Your part joins a robot's elbow drive to its plastic forearm. Origin is the elbow axis: x along it toward the drive's output, z up the straight arm.

The output's face is at x 39. It has a 10 mm spigot, 3 high, two 4 mm pins at z ±11 that stand out 6, and four M4 threads on a 22 mm circle between them. The upper arm's end is a barrel of radius 36 around the axis, from x −47 to 38, and the forearm swings 130° about it without touching.

The forearm starts at z −56 with a round socket on the z axis, bore 42.3 and 22 deep. Four M3 screws come in radially at z −67, at 45° to the axes. A light fairing hangs on one M3 screw at y 0, z −27, on the outer side; its outer face is at x 48. Inside it a cover disc, 39.6 mm across and 1.5 thick, is glued flat on your part over the output's screws.

The drive's peak is 39 N m; the hand holds 1 kg, 312 mm from the elbow. 40 a year.

The drive sits to one side and the forearm hangs in the middle, so the load must go around the barrel. That makes an L: a cheek on the drive's output, and a foot under the barrel with a spigot for the socket. It is milled from solid 7075.

Cheek and foot are 7 mm thick and 43 wide. The cheek clears the barrel's end by 1 mm and the foot clears its underside by 5. The held load is 1 × 9.81 × 0.312 = 3.1 N m, so the drive's peak governs. It twists the foot with about 39,000 / (0.3 × 43 × 7²) = 62 MPa of shear, and with more at the corner. The inner corner has a 6.2 mm radius, as stress gathers there.

The torque enters by the two pins, at 39 / 0.022 = 1.8 kN each. The M4 heads are sunk 2.5 mm, so that button heads, 2.2 high, lie below the cover disc; cap heads would hold it off.

The spigot is 42 mm across and reaches 21 mm into the socket. Its 33 mm bore saves weight and leaves a 4.5 mm wall, enough thread for the M3 screws. The fairing's thread is in the cheek.

The model, in build123d:

```python
"""Forearm hub. From the elbow. It carries the forearm from the drive's pins and screws, round the barrel, to a spigot in the forearm's socket."""

import math
from dataclasses import dataclass
from build123d import *

CUT, KEEP = Mode.SUBTRACT, Mode.INTERSECT
LEAD_IN = 0.4
PRINT_PLAY = 0.3
CLEAR = {2: 2.4, 2.5: 2.9, 3: 3.4, 4: 4.5, 5: 5.5, 6: 6.6}
COUNTERBORE = {2: 4.4, 2.5: 5, 3: 6.2, 4: 7.8, 5: 9.5, 6: 11}
BULKHEAD = 6
SHIELD = 6
BOARD = 1.6
CAP_DEPTH = 11
SENSOR_GAP = 2
SIDE_SCREWS = (0, 90, 180, 270)


@dataclass(frozen=True)
class Drive:
    name: str  # of its rotor shaft, end shield and the rest of its rear end
    case: str  # of its housing and the rest of its output end
    gears: str  # of its reducer
    winding: str  # of its motor
    drum: float
    flange: tuple  # diameter, length
    nose: tuple  # pilot diameter, height
    skirt: float  # of the cap
    edge: float  # of the cap
    ring: tuple  # thread, pitch, length of the bearing ring
    seal: tuple
    roller: tuple  # crossed roller bearing
    gear: tuple  # outside, inside, length of the reducer's ring
    gear_pins: tuple  # diameter, circle
    stator: tuple  # outside, bore, length, stack
    rotor_bore: float
    relief: tuple  # diameter, count and circle of the housing's lightening holes
    bearing: str
    shank: float  # of the sun gear
    rod: float
    mount: tuple  # thread, count, circle, length of the screws
    out: tuple  # thread, count, circle
    pins: tuple  # diameter, angles of the carrier's drive pins
    spigot: float
    centre: tuple  # thread and length of the centre screw
    board: tuple  # diameter, screw circle, thread
    lead: tuple  # of the phase leads: hole, wire, and row and pitch of their holes
    strands: tuple  # where the wires of one phase lie in its hole
    plug: tuple  # radius at which it begins, width, height, amperes
    pole: tuple  # pad and hole of the plug's power pins
    stages: tuple  # ratio, planets and face width of the first and the output stage
    motor: tuple  # rated and peak N m, rpm
    grams: tuple  # stator, rotor, reducer ring, carrier, sun, roller bearing
    hollows: tuple = ()  # circle, width, depth and number of the arcs that are milled into the back of the bulkhead
    shares: object = None  # another drive whose board, cap, plugs and encoder magnets it takes

    rear = property(lambda d: d.shares or d)
    face = property(lambda d: d.nose[1] + 1)
    roller_top = property(lambda d: d.nose[1] - d.ring[2])
    roller_foot = property(lambda d: d.roller_top - d.roller[2])
    wall_top = property(lambda d: d.roller_foot - 1 - d.gear[2])
    wall_foot = property(lambda d: d.wall_top - BULKHEAD)
    stator_top = property(lambda d: d.wall_foot - 1)
    rotor_top = property(lambda d: d.stator_top - 2)
    shield_top = property(lambda d: d.stator_top - d.stator[2] - 1)
    shield_d = property(lambda d: d.stator[0] + 1)
    board_top = property(lambda d: d.shield_top - SHIELD)
    magnet_foot = property(lambda d: d.board_top + SENSOR_GAP)
    back = property(lambda d: d.board_top - CAP_DEPTH)
    plug_z = property(lambda d: d.board_top - BOARD - d.plug[2] / 2)
    plug_out = property(lambda d: d.plug[2] + 3)  # how far an elbow plug stands out of the drum
    elbows = property(lambda d: [s * (d.plug[1] / 2 + PRINT_PLAY) for s in (-1, 1) if d.skirt])  # the lead in and the lead on, side by side
    phases = property(lambda d: [(k * d.lead[3], d.lead[2]) for k in (-1, 0, 1)])
    thermistor = property(lambda d: (-d.lead[2], 0))
    boss = property(lambda d: round(1.45 * d.out[0], 1))
    ratio = property(lambda d: round(d.stages[0][0] * d.stages[1][0]))
    suns = property(lambda d: [d.gear[1] / (ratio - 1) for ratio, _, _ in d.stages])


SMALL = Drive(*["Small"] * 4, 56, (64, 11), (50, 5), 0, 2, (47, 0.5, 5), (34, 40, 3), (30, 46, 8), (44, 38, 16), (2.5, 41), (50, 32, 20, 14), 24, (), "688", 5, 2,
              (3, 6, 58, 8), (4, 4, 22), (4, (0, 180)), 10, (3, 10), (49, 42, 2), (4, 1.6, 14.5, 5.2), (0,), (14.5, 12, 8, 20), (2.8, 1.5), ((5, 3, 5), (5, 3, 5.5)), (0.54, 1.75, 3600), (105, 30, 45, 68, 5, 48))
HUB_HALF, HUB_PLATE, HUB_FOOT, HUB_BEND, HUB_SINK, HUB_BORE, HUB_LEAD = 21.5, 7, -41, 6.2, 2.5, 33, 1  # the forearm's hub: its foot lies under the elbow's barrel
ELBOW_R = 36
ELBOW_HALF = 47
ELBOW_FACE_X = 33
HUB_X = (ELBOW_FACE_X + SMALL.face, ELBOW_FACE_X + SMALL.face + HUB_PLATE)
CUP_FACE = ELBOW_HALF + 1
CUP_SCREW = (0, -27)
CUP_SEAM = -56
WRIST = (42, 22)
WRIST_SCREW = 11


def polar(radius, angle):
    return radius * math.cos(math.radians(angle)), radius * math.sin(math.radians(angle))


def joined(bends):
    """A face bounded by arcs (start, middle, end) and the straights between them."""
    edges = []
    for (a, m, b), (c, _, _) in zip(bends, bends[1:] + bends[:1]):
        if (a - b).length > 1e-6:
            edges.append(Edge.make_three_point_arc(a, m, b))
        if (b - c).length > 1e-6:
            edges.append(Edge.make_line(b, c))
    face = Face(Wire(edges))
    return face if face.normal_at().Z > 0 else -face


def outline(corners, radius=0):
    """A polygon with round corners; a third number is a corner's own radius."""
    points, bends = [Vector(p[0], p[1]) for p in corners], []
    for i, p in enumerate(points):
        r = corners[i][2] if len(corners[i]) > 2 else radius
        u, v = (points[i - 1] - p).normalized(), (points[(i + 1) % len(points)] - p).normalized()
        half = math.radians(u.get_angle(v)) / 2
        bends.append((p + u * (r / math.tan(half)), p + (u + v).normalized() * (r / math.sin(half) - r), p + v * (r / math.tan(half))) if r else (p, p, p))
    return joined(bends)


def belt(circles, inset=0):
    """The outline that runs anticlockwise round circles (x, y, radius); a negative radius is a hollow."""
    circles = [(x, y, r - inset if r else 0) for x, y, r in circles]
    normals = [math.degrees(math.atan2(v - y, u - x) - math.acos((r - q) / math.hypot(u - x, v - y))) for (x, y, r), (u, v, q) in zip(circles, circles[1:] + circles[:1])]
    bends = []
    for i, (x, y, r) in enumerate(circles):
        turn = (normals[i] - normals[i - 1]) % 360 - 360 * (r < 0)
        bends.append(tuple(Vector(x, y) + Vector(*polar(r, normals[i - 1] + turn * k / 2)) for k in range(3)))
    return joined(bends)


def across(axis, at):
    """The plane square to an axis, at that coordinate: sketches read (y, z), (x, z) or (x, y)."""
    return {"x": Plane.YZ.offset(at), "y": Plane.XZ.offset(-at), "z": Plane.XY.offset(at)}[axis]


def pad(faces, axis, start, end, mode=Mode.ADD):
    """Extrudes sketched faces along an axis from start to end."""
    faces = faces if isinstance(faces, list) else faces.faces()
    extrude([across(axis, start) * f for f in faces], amount=end - start, dir=Vector(*(float(axis == a) for a in "xyz")), mode=mode)


def spot(at, way, x=None):
    """A place whose z looks that way."""
    return Plane(origin=at, z_dir=way, x_dir=x).location if x else Plane(origin=at, z_dir=way).location


def spots(points, axis, at, way):
    """Places on the plane across an axis that look along it (1) or against it (-1)."""
    return [spot(across(axis, at).from_local_coords(p), tuple(way * (axis == a) for a in "xyz")) for p in points]


def ring(circle, angles, z=0, flip=False):
    """Places round a circle; a count stands for even angles that straddle the x axis."""
    angles = [(k + 0.5) * 360 / angles for k in range(angles)] if isinstance(angles, int) else angles
    return [Pos(*polar(circle / 2, a), z) * Rot(X=180 * flip) for a in angles]


def turned(profile):
    """The solid of a half section (radius, z); a third number chamfers that corner."""
    points = []
    for i, p in enumerate(profile):
        here = Vector(p[0], 0, p[1])
        others = [Vector(q[0], 0, q[1]) for q in (profile[i - 1], profile[(i + 1) % len(profile)])]
        points += [here + (q - here).normalized() * p[2] for q in others] if len(p) > 2 else [here]
    points = [p for p, q in zip(points, points[1:] + points[:1]) if (p - q).length > 1e-6]
    return Solid.revolve(Face(Wire.make_polygon(points)), 360, Axis.Z)


def sink(places, steps, point=False, lead=0):
    """Holes of steps (diameter, depth) under each place, with a drill's point or a lead-in."""
    profile, top = [(0, 0), (steps[0][0] / 2 + lead, 0)], lead
    for d, depth in steps:
        profile += [(d / 2, -top), (d / 2, -depth)]
        top = depth
    cutter = turned([*profile, (0, -top - 0.3 * steps[-1][0] * point)])
    add([place * cutter for place in places], mode=CUT)


def holes(places, d, depth, lead=0):
    sink(places, [(d, depth)], lead=lead)


def screw_holes(places, m, depth, sunk=0):
    sink(places, [(COUNTERBORE[m], sunk)] * bool(sunk) + [(CLEAR[m], depth)])


def output_seat(place, d, thickness, sunk=0):
    """Pilot, dowel and screw holes in the link on a drive's output; place is the output's."""
    m, count, circle = d.out
    holes([place * Pos(Z=d.face) * Rot(X=180)], d.spigot, thickness, LEAD_IN)
    holes([place * p for p in ring(circle, d.pins[1], d.face, True)], d.pins[0], thickness)
    screw_holes([place * p for p in ring(circle, count, d.face + thickness)], m, thickness, sunk)


def elbow_drive_place():
    """From the elbow."""
    return spot((ELBOW_FACE_X, 0, 0), (1, 0, 0), (0, 0, 1))


def hub_angle(grown=0):
    """Cheek and foot of the forearm's hub, from the elbow."""
    (inner, outer), half, under = HUB_X, HUB_HALF + grown, HUB_FOOT - HUB_PLATE - grown
    with BuildPart() as part:
        pad([outline([(inner, ELBOW_R), (outer, ELBOW_R), (outer, under, HUB_BEND + HUB_PLATE), (-ELBOW_R, under), (-ELBOW_R, HUB_FOOT), (inner, HUB_FOOT, HUB_BEND)])], "y", -half, half)
        pad([belt([(0, 0, half), (-half, under - 1, 0), (half, under - 1, 0)])], "x", -ELBOW_R, CUP_FACE, KEEP)
        pad([belt([(0, 0, half), (CUP_FACE, -half, 0), (CUP_FACE, half, 0)])], "z", under, ELBOW_R, KEEP)
    return part.part


def forearm_screws(z, radius):
    return [spot((*polar(radius, a + 45), z), (*polar(1, a + 45), 0)) for a in SIDE_SCREWS]


end = CUP_SEAM - WRIST[1] + 1
with BuildPart() as part:
    add(hub_angle())
    add(turned([(0, HUB_FOOT), (WRIST[0] / 2, HUB_FOOT), (WRIST[0] / 2, end, HUB_LEAD), (0, end)]))
    holes([Pos(Z=HUB_FOOT)], HUB_BORE, HUB_FOOT - end)
    output_seat(elbow_drive_place(), SMALL, HUB_PLATE, HUB_SINK)
    holes(forearm_screws(CUP_SEAM - WRIST_SCREW, WRIST[0] / 2), 3, (WRIST[0] - HUB_BORE) / 2 + 1)
    holes(spots([CUP_SCREW], "x", HUB_X[1], 1), 3, HUB_PLATE)

result = part.part
```
